Stacked 50 mm high, these sheets form the iron of a twelve-coil servo motor stator. Around the common axis, the aluminium housing is shrunk on over a 74 mm seat and needs 0.09 mm of interference; a 3 mm pin reaches in to 36 mm from the axis at 0° and sets the stack's angle. The rotor inside is 41 mm in diameter, has eight poles and puts about 0.95 T into a gap of 0.5 mm. Each tooth gets 86 turns of 0.475 mm wire, laid by a needle that needs a 2 mm lane. Moulded end insulators locate with 1.4 mm pegs on a 69 mm circle at 60°, 150°, 210° and 300°. The field alternates at 140 Hz at rated speed. The yearly need is 300,000 sheets of the thickness assumed here, 0.5 mm.

With 300,000 a year a progressive die is the plain choice. At 140 Hz, M400-50A in 0.5 mm keeps the iron loss modest, and one hundred sheets make the 50 mm.

The outside is 74.09 mm for the shrink fit, and the bore 42 mm for the air gap. A tooth gathers the field of an 11 mm pitch, so at 5.6 mm wide it runs near 1.9 T, about as far as this steel goes. Narrower teeth would saturate, and wider ones would take room from the copper. The flux splits behind each tooth, so the yoke needs half the tooth, 2.8 mm. It has 2.9 at its thinnest, in the middle of a slot.

The slot mouths are 2.4 mm, just wide enough for the needle. The pin's notch and the four 1.6 mm peg holes lie behind teeth, where the flux turns to both sides and misses them least harmfully.

CAD program (FreeCAD, mm):

```python
"""Stator lamination."""

import FreeCAD as App
import Part
from FreeCAD import Vector
from math import cos, radians, sin, tan

STATOR_SEAT = 74
STATOR_SHRINK = 0.09  # the body grows 0.07 more than the stack at 105 C
STATOR_PIN = 3
STATOR_NOTCH = 35.8
LAMINATION = 0.5
STATOR_TEETH, STATOR_BORE, TOOTH_WIDTH, SHOE, YOKE, SLOT_MOUTH, SLOT_FILLET = 12, 42, 5.6, 23, 33, 2.4, 0.5
SLOT_ANGLE = 180 / STATOR_TEETH
PEG_CIRCLE = 69
PEG_HOLE = 1.6
PEG_ANGLES = (60, 150, 210, 300)  # uneven, so that the end insulators go on one way only
KEY_PLAY = 0.05


def polar(radius, angle):
    return radius * cos(radians(angle)), radius * sin(radians(angle))


def swung(point, angle):
    c, s = polar(1, angle)
    return point[0] * c - point[1] * s, point[0] * s + point[1] * c, *point[2:]


def slope(length, angle):
    return length * tan(radians(angle))


PEGS = [polar(PEG_CIRCLE / 2, a) for a in PEG_ANGLES]


def rounded(corners):
    """A polygon of corners (x, y) or (x, y, radius)."""
    points = [Vector(c[0], c[1], 0) for c in corners]
    bends = []  # start, middle and end of the outline's turn at each corner
    for i, corner in enumerate(corners):
        point = points[i]
        if len(corner) < 3:
            bends.append((point, point, point))
            continue
        radius = corner[2]
        back = (points[i - 1] - point).normalize()
        ahead = (points[(i + 1) % len(points)] - point).normalize()
        half = back.getAngle(ahead) / 2
        start = point + back * (radius / tan(half))
        middle = point + (back + ahead).normalize() * (radius / sin(half) - radius)
        end = point + ahead * (radius / tan(half))
        bends.append((start, middle, end))
    edges = []
    for i, (start, middle, end) in enumerate(bends):
        edges.append(Part.LineSegment(bends[i - 1][2], start).toShape())
        if len(corners[i]) > 2:
            edges.append(Part.Arc(start, middle, end).toShape())
    return Part.Face(Part.Wire(edges))


def about_slot(half):
    """Corners beside the tooth on +X, and their mirror images beside the next tooth."""
    return half + [swung((c[0], -c[1], *c[2:]), 2 * SLOT_ANGLE) for c in reversed(half) if abs(c[1] - slope(c[0], SLOT_ANGLE)) > 1e-6]


SLOT = about_slot([swung((STATOR_BORE / 2 - 1, -SLOT_MOUTH / 2), SLOT_ANGLE), swung((STATOR_BORE / 2 + 1, -SLOT_MOUTH / 2, SLOT_FILLET), SLOT_ANGLE),
                   (SHOE, TOOTH_WIDTH / 2, SLOT_FILLET), (YOKE, TOOTH_WIDTH / 2, SLOT_FILLET), (YOKE, slope(YOKE, SLOT_ANGLE))])
NOTCH_HALF = (STATOR_PIN + KEY_PLAY) / 2
NOTCH = [(STATOR_NOTCH, -NOTCH_HALF, 0.25), (STATOR_SEAT / 2 + 0.5, -NOTCH_HALF), (STATOR_SEAT / 2 + 0.5, NOTCH_HALF), (STATOR_NOTCH, NOTCH_HALF, 0.25)]

UP = Vector(0, 0, 1)

lamination = Part.makeCylinder((STATOR_SEAT + STATOR_SHRINK) / 2, LAMINATION)

# the seam of the bore lies in a slot mouth, so that each tooth tip is one face
bore = Part.makeCylinder(STATOR_BORE / 2, LAMINATION).rotated(Vector(), UP, SLOT_ANGLE)
lamination = lamination.cut(bore)

slot = rounded(SLOT).extrude(UP * LAMINATION)
cutters = [slot.rotated(Vector(), UP, 2 * SLOT_ANGLE * i) for i in range(STATOR_TEETH)]
cutters.append(rounded(NOTCH).extrude(UP * LAMINATION))
cutters += [Part.makeCylinder(PEG_HOLE / 2, LAMINATION, Vector(x, y, 0)) for x, y in PEGS]
lamination = lamination.cut(cutters)

result = lamination.removeSplitter()
Part.show(result)
```
